The arms of a waiter robot are steel inside; you design one half of the skin. The joint plane is upright and runs fore and aft through the steel. The other half mirrors yours. Your half serves as the right arm's inner side and the left arm's outer side.

Datum: the shoulder's axis in the joint plane. A 25 mm tube runs 214 mm down, 22 degrees forward of plumb, bends at 50 mm radius, and rises at 9 degrees until 396 mm ahead. Posts of 10 mm stand upright in the joint plane, 205 and 383 ahead, and carry a tray whose underside is 125 mm below the axis. They run down through the tube and out under the arm, and end 215 and 175 mm below the axis. At the shoulder your half ends 30 mm from the joint, where a 90.9 mm ring or a 90.4 mm cap must fit inside.

A 3 mm lead leaves below, 262 ahead. A lead with a 10 mm plug leaves on top, 178 ahead.

The skin bears only a hand's grip. It should look like an arm and be painted. 600 a year; tool money is short.

A large, light skin at 600 a year with little for tools points to vacuum forming. I take 2.5 mm ABS, which paints and bonds well. The joint plane is where the arm is widest, so the half draws off its tool.

The sections swell and shrink along the steel: 22 to 28 mm half width, up to 34 half depth in the upper arm, and flatter at the hand, which must pass under the tray. The skin closes over the tube's end about 430 mm ahead.

The shoulder is a barrel, 96 mm across at its end and widening by 3 degrees towards the joint as draft. Its bore of 91 mm takes ring or cap alike, so the one half fits either arm and two tools make all four skins.

Posts and leads all cross the joint, so each hole is a notch in the half's edge: 10.1 mm for the posts, 8 for the lower lead, and a 28 x 12 slot on top that passes the plug. The edge stops 0.075 mm short of the joint for glue.

CAD program (FreeCAD, mm):

```python
"""Arm half B."""

import math
import FreeCAD as App
import Part
from FreeCAD import Vector

SIDES = (-1, 1)  # below, above
GLUE = 0.2
SHOULDER_D = 96
ARM_WALL = 2.5
BARREL = 30
BARREL_DRAFT = 3
ARM_BLEND = 5
ARM_SEAM = 0.15  # glue line between an arm's halves
UPPER_ARM, UPPER_ANGLE, FORE_ANGLE, ELBOW_R = 214, 22, 9, 50  # forward of plumb; above level
ARM_ROWS = [(10, 22, 31, 0), (60, 24, 32, 0.02), (130, 27, 34, 0.04), (200, 28, 33, 0.04), (270, 28, 32, 0.04), (345, 26, 28, 0.04), (410, 22, 20, 0.04),
            (440, 27, 23, 0.10), (490, 28, 19, 0.15), (530, 26, 15, 0.15), (551, 18, 9, 0.10), (558, 7, 5, 0)]
LEAD_HOLE, LEAD_Y = 8, -262  # the bare end of the return button's lead leaves under the forearm
LEAD_SLOT, LEAD_SLOT_Y = (28, 12), -178  # in the top of the forearm, behind both posts; it passes a sensor lead's moulded plug
POST_YS = (-205, -383)
POST_D = 10


class Skin:
    """A smooth surface through rows of sizes. place(row, angle) gives a point of the section that a row describes."""

    def __init__(self, rows, place, cuts=3):
        self.rows, self.place = rows, place
        self.turns = [math.pi / 2 + k * math.pi / 18 for k in range(36)]
        gaps = [math.dist(a, b) for a, b in zip(rows, rows[1:])]
        self.run = [0]
        for h in gaps:
            self.run.append(self.run[-1] + h)
        self.stations = [t + h * k / cuts for t, h in zip(self.run, gaps) for k in range(cuts)] + self.run[-1:]
        self.slopes = list(zip(*(self.fair(column, gaps) for column in zip(*rows))))

    @staticmethod
    def fair(values, gaps):
        """Slopes of a spline through the values, level where they turn back."""
        rates = [(b - a) / h for a, b, h in zip(values, values[1:], gaps)]
        slopes = [0] * len(values)
        for _ in range(30):
            inner = [(k * (3 * p - a) + h * (3 * q - b)) / (2 * (h + k)) * (p * q > 0)
                     for p, q, h, k, a, b in zip(rates, rates[1:], gaps, gaps[1:], slopes, slopes[2:])]
            slopes = [(3 * rates[0] - slopes[1]) / 2, *inner, (3 * rates[-1] - slopes[-2]) / 2]
        return slopes

    def row(self, along):
        k = min(max(sum(t <= along for t in self.run) - 1, 0), len(self.rows) - 2)
        h = self.run[k + 1] - self.run[k]
        t = (along - self.run[k]) / h
        return [(1 + 2 * t) * (1 - t) ** 2 * a + t * t * (3 - 2 * t) * b + h * t * (1 - t) * ((1 - t) * p - t * q)
                for a, b, p, q in zip(self.rows[k], self.rows[k + 1], self.slopes[k], self.slopes[k + 1])]

    def section(self, along, depth):
        before, here, after = (self.row(along + d) for d in (-0.1, 0, 0.1))
        normals = []
        for a in self.turns:
            around = self.place(here, a + 0.01) - self.place(here, a - 0.01)
            normal = around.cross(self.place(after, a) - self.place(before, a))
            normal.normalize()
            normals.append(normal)
        if along in (0, self.run[-1]):  # the two ends stay flat
            p, q, r = (self.place(here, a) for a in (0, 2, 4))
            axis = (q - p).cross(r - p)
            axis.normalize()
            rise = sum(n.dot(axis) for n in normals) / len(normals)
            normals = [n + axis * (rise - n.dot(axis)) for n in normals]
        points = [self.place(here, a) - n * depth for a, n in zip(self.turns, normals)]
        curve = Part.BSplineCurve()
        curve.interpolate(Points=points, PeriodicFlag=True, Parameters=[float(k) for k in range(len(points) + 1)])
        return Part.Wire([curve.toShape()])

    def solid(self, depth=0):
        """What lies deeper than that under the surface."""
        return Part.makeLoft([self.section(along, depth) for along in self.stations], True, False, False, 8)


def limb(row, angle):
    """A point of the arm's section, square to its centre line."""
    along, wide, deep, full = row
    c, s = math.cos(angle + math.pi / 2), math.sin(angle + math.pi / 2)
    at, way = arm_path(along)
    return at + Vector(-wide * c * (1 + full * s * s), 0, 0) + Vector(1, 0, 0).cross(way) * (deep * s * (1 + full * c * c))


def on_forearm(y):
    """The forearm's centre line at that y, from the shoulder's axis."""
    upper = math.radians(UPPER_ANGLE)
    elbow = Vector(0, -UPPER_ARM * math.sin(upper), -UPPER_ARM * math.cos(upper))
    return Vector(0, y, elbow.z + (elbow.y - y) * math.tan(math.radians(FORE_ANGLE)))


def arm_path(along):
    """The point and the direction of the arm's centre line at that length from the shoulder's axis."""
    upper, fore = math.radians(UPPER_ANGLE), math.radians(FORE_ANGLE)
    down = Vector(0, -math.sin(upper), -math.cos(upper))
    forward = Vector(0, -math.cos(upper), math.sin(upper))  # square to down
    out = Vector(0, -math.cos(fore), math.sin(fore))
    turn = math.pi / 2 - upper + fore
    trim = ELBOW_R * math.tan(turn / 2)
    bend = UPPER_ARM - trim
    if along <= bend:
        return down * along, down
    a = (along - bend) / ELBOW_R
    if a < turn:
        at = down * (bend + ELBOW_R * math.sin(a)) + forward * (ELBOW_R * (1 - math.cos(a)))
        return at, down * math.cos(a) + forward * math.sin(a)
    return down * UPPER_ARM + out * (trim + along - bend - ELBOW_R * turn), out


ARM = Skin(ARM_ROWS, limb, cuts=5)


def blended(body, added, radius):
    """The two as one solid, with a fillet along the line where they meet."""
    joined = body.fuse(added).Solids[0]
    # the crease lies wholly under the shoulder's axis and close to the barrel
    crease = [e for e in joined.Edges if e.BoundBox.ZMax < 0 and e.BoundBox.YMin > -SHOULDER_D]
    return joined.makeFillet(radius, crease).Solids[0]


def arm_form(depth=0):
    """An arm as a solid, for the half towards -x; its barrel runs on past both ends."""
    radius = lambda x: SHOULDER_D / 2 - depth + (x + BARREL) * math.tan(math.radians(BARREL_DRAFT))
    reach = BARREL + 8
    barrel = Part.makeCone(radius(-reach), radius(reach), 2 * reach, Vector(-reach, 0, 0), Vector(1, 0, 0))
    return blended(ARM.solid(depth), barrel, ARM_BLEND + depth)


ARM_HOLES = [*((y, POST_D + GLUE / 2, way) for y in POST_YS for way in SIDES), (LEAD_Y, LEAD_HOLE, -1)]


def make_slot(length, width, height, centre):
    """An upright slot, long in y, that stands on its centre."""
    r, s = width / 2, (length - width) / 2
    a, b = centre + Vector(r, -s, 0), centre + Vector(r, s, 0)
    c, d = centre + Vector(-r, s, 0), centre + Vector(-r, -s, 0)
    outline = Part.Wire([
        Part.LineSegment(a, b).toShape(),
        Part.Arc(b, centre + Vector(0, s + r, 0), c).toShape(),
        Part.LineSegment(c, d).toShape(),
        Part.Arc(d, centre + Vector(0, -s - r, 0), a).toShape(),
    ])
    return Part.Face(outline).extrude(Vector(0, 0, height))


def make_arm_half_a():
    """The outer half of the right arm and the inner half of the left."""
    box = Part.makeBox(BARREL - ARM_SEAM, 1200, 1200, Vector(-BARREL + ARM_SEAM / 2, -600, -600))
    half = arm_form().common(box)
    half = half.cut(arm_form(ARM_WALL))
    for y, diameter, way in ARM_HOLES:
        half = half.cut(Part.makeCylinder(diameter / 2, 50, on_forearm(y), Vector(0, 0, way)))
    return half.cut(make_slot(*LEAD_SLOT, 50, on_forearm(LEAD_SLOT_Y)))


result = make_arm_half_a().mirror(Vector(0, 0, 0), Vector(1, 0, 0))
Part.show(result)
```
